- Drives two discs round opposed 1.5 mm orbits in a robot reducer; three identical cranks share the work, 18,000 a year.
- Datum: crank axis, and the plane between the discs.
- Roller sets for a 26 mm raceway, 10.9 wide, one each side of the datum within 11 mm. The rollers run directly on the crank.
- Then, each side: a 1 mm washer, and a tapered bearing cone, bore 17, from 12 to 24 mm.
- Gear on the upper end: hub from +30.5 to +36, held by 15 mm circlips. Its bore has ten spline teeth, module 1.25, 30 degrees, with one shallow space, its floor 7 mm from the axis, 162 degrees from the tooth that must line up with the upper eccentric.
- Shock loads: 26.9 kN on each eccentric, up to 21.2 kN at a bearing, 32 N m from the gear.
- Speed 600 rpm, greased.

The eccentrics are raceways, so they must be hard, while the shaft takes shock. 16MnCr5, carburised, gives both. At 18,000 a year a cold forged blank saves turning the steps from thick bar.

Two 26 mm eccentrics, each 11 mm wide, stand 1.5 mm off the axis in opposite directions. The journals are 17.02 mm, so the cones press on. At the grinding relief, 16.6 mm across, 21.2 kN x 7 mm / 449 mm³ gives 330 MPa in bending.

The spline gaps are end milled, because a hob would have no room to run out beside the journal. They are cut in the same set-up as the upper eccentric, so that it keeps even stock for grinding. One tooth is cut down to a flat 6.9 mm from the axis and fits the gear's shallow space, so the gear goes on one way. Journals and eccentrics are finish ground in one holding, on centre holes in both ends. The grinder takes its angle from the spline gap in line with the upper eccentric, which ties the gear's timing to it: an eccentric ground 0.01 mm to one side points 0.4 degrees off.

CAD program (CadQuery, mm):

```python
"""Crankshaft. Two journals, two opposed eccentrics and the spline, one gap of which is in line with the upper eccentric."""

import math
import cadquery as cq

THROW = 1.5  # eccentricity
MID_Z, STAGE_W = 37, 11  # the plane between the discs; the width of one eccentric
ECCENTRIC_LEAD = 0.7
EDGE = 0.5
MOUTH = 0.2
CRANK_RELIEF_W = 0.9
RELIEF_DEPTH = 0.2
ROLLER_PLAY = 0.002
CONE_TIGHT = 0.02
TAPER_BORE = 17
CONE_W = 12
ECCENTRIC_D = 26
ECCENTRIC_RACE_D = ECCENTRIC_D - ROLLER_PLAY
JOURNAL_D = TAPER_BORE + CONE_TIGHT
GEAR_Z = 67.5
HUB_W = 5.5
SPLINE_D, SPLINE_TEETH, SPLINE_MODULE = 15, 10, 1.25
SPLINE_ANGLE, SPLINE_SHIFT = 30, 0.45  # involute flanks of DIN 5480 15 x 1.25 x 10
SPLINE_FORM_D = 12.6  # inside it the root is one arc: the gaps are end milled, as a hob has no room to run out
SPLINE_TIP_GAP = 0.1
MASTER_AT, MASTER_R = 4.5 * 360 / SPLINE_TEETH, 6.9  # one tooth, under the circlip's eye, is cut down to a flat: a gear goes on one way only
WASHER_T = 1
CONE_Z = STAGE_W + WASHER_T  # from here on, heights on the crankshaft count from the plane between its eccentrics
JOURNAL_END = CONE_Z + CONE_W + EDGE
HUB_Z = GEAR_Z - MID_Z
CENTRE_HOLE = (1.6, 3.35, 3.5)  # DIN 332 A: pilot, mouth, depth
CLIP_GROOVE_D = 14.3
CLIP_GROOVE_W = 1.1
CLIP_MARGIN = 1.2
SPLINE_END, CRANK_TOP = HUB_Z - SPLINE_TIP_GAP, HUB_Z + HUB_W + CLIP_GROOVE_W + CLIP_MARGIN


def polar(r, degrees):
    return r * math.cos(math.radians(degrees)), r * math.sin(math.radians(degrees))


def chamfered(corners):
    """The outline through corners (r, z); a third number chamfers that corner."""
    points = []
    for k, (r, z, *size) in enumerate(corners):
        ends = (corners[k - 1], corners[(k + 1) % len(corners)])
        points += [tuple(v + (w - v) * size[0] / math.dist((r, z), end[:2]) for v, w in zip((r, z), end)) for end in ends] if size else [(r, z)]
    return points


def turned(corners):
    """A turned shape, from half its section, revolved about z."""
    return cq.Workplane("XZ").polyline(chamfered(corners)).close().revolve(360, (0, 0, 0), (0, 1, 0))


def groove(seat_d, root_d, z, width):
    """A groove that runs from z up, in a shaft or in a bore."""
    mouth = seat_d / 2 + math.copysign(EDGE, seat_d - root_d)
    return turned([(root_d / 2, z), (mouth, z), (mouth, z + width), (root_d / 2, z + width)])


def involute(module, teeth, shift, angle, backlash, low, high):
    """Points on the upper flank of a tooth gap that lies toward +x, from the radius low (or the base circle) to high."""
    alpha = math.radians(angle)
    base = module * teeth / 2 * math.cos(alpha)
    tooth = (math.pi / 2 + 2 * shift * math.tan(alpha) - backlash / module) / teeth + math.tan(alpha) - alpha
    first, last = (math.acos(min(base / r, 1)) for r in (low, high))
    rolls = [first + (last - first) * k / 6 for k in range(7)]
    return [polar(base / math.cos(a), 180 / teeth - math.degrees(tooth - math.tan(a) + a)) for a in rolls]


CLIP_GROOVES = (HUB_Z - CLIP_GROOVE_W, HUB_Z + HUB_W)


def spline_flank(play=0):
    return involute(SPLINE_MODULE, SPLINE_TEETH, SPLINE_SHIFT, SPLINE_ANGLE, -play, SPLINE_FORM_D / 2, SPLINE_D / 2 + MOUTH)


def spline_gap(play=0):
    """One gap of the crankshaft's spline, toward +x; less its play, it is a tooth of the gear's bore."""
    flank = spline_flank(play)
    (x, y), (top, half) = flank[0], flank[-1]
    return (
        cq.Workplane("XY", origin=(0, 0, SPLINE_END))
        .moveTo(top, half)
        .spline(flank[-2::-1], includeCurrent=True)
        .tangentArcPoint((x, -y), relative=False)
        .spline([(px, -py) for px, py in flank[1:]], includeCurrent=True)
        .lineTo(top + EDGE, -half)
        .lineTo(top + EDGE, half)
        .close()
        .extrude(CRANK_TOP - SPLINE_END)
    )


def master_flat(gap=0):
    """What lies beyond the flat of the master tooth."""
    return (
        cq.Workplane("XY", origin=(0, 0, SPLINE_END))
        .center(MASTER_R + gap + SPLINE_MODULE / 2, 0)
        .rect(SPLINE_MODULE, math.pi * SPLINE_MODULE)
        .extrude(CRANK_TOP - SPLINE_END)
        .rotate((0, 0, 0), (0, 0, 1), MASTER_AT)
    )


journal, race_r, (pilot, mouth, depth) = JOURNAL_D / 2, ECCENTRIC_RACE_D / 2, CENTRE_HOLE
gap, master = spline_gap(), master_flat()

crank = turned([(0, -JOURNAL_END), (journal, -JOURNAL_END, EDGE), (journal, JOURNAL_END, EDGE), (SPLINE_D / 2, JOURNAL_END), (SPLINE_D / 2, CRANK_TOP, EDGE), (0, CRANK_TOP)])
eccentric = turned([(0, 0), (race_r, 0), (race_r, STAGE_W, ECCENTRIC_LEAD), (0, STAGE_W)])
crank = crank.union(eccentric.translate((THROW, 0, 0)))
crank = crank.union(eccentric.rotate((0, 0, 0), (0, 1, 0), 180).translate((-THROW, 0, 0)))

for k in range(SPLINE_TEETH):
    crank = crank.cut(gap.rotate((0, 0, 0), (0, 0, 1), k * 360 / SPLINE_TEETH))
crank = crank.cut(master)

for z in CLIP_GROOVES:
    crank = crank.cut(groove(SPLINE_D, CLIP_GROOVE_D, z, CLIP_GROOVE_W))
for z in (STAGE_W, -STAGE_W - CRANK_RELIEF_W):
    crank = crank.cut(groove(TAPER_BORE, TAPER_BORE - 2 * RELIEF_DEPTH, z, CRANK_RELIEF_W))

for end in (">Z", "<Z"):
    crank = crank.faces(end).workplane(origin=(0, 0, 0)).cskHole(pilot, mouth, 60, depth)

result = crank
```
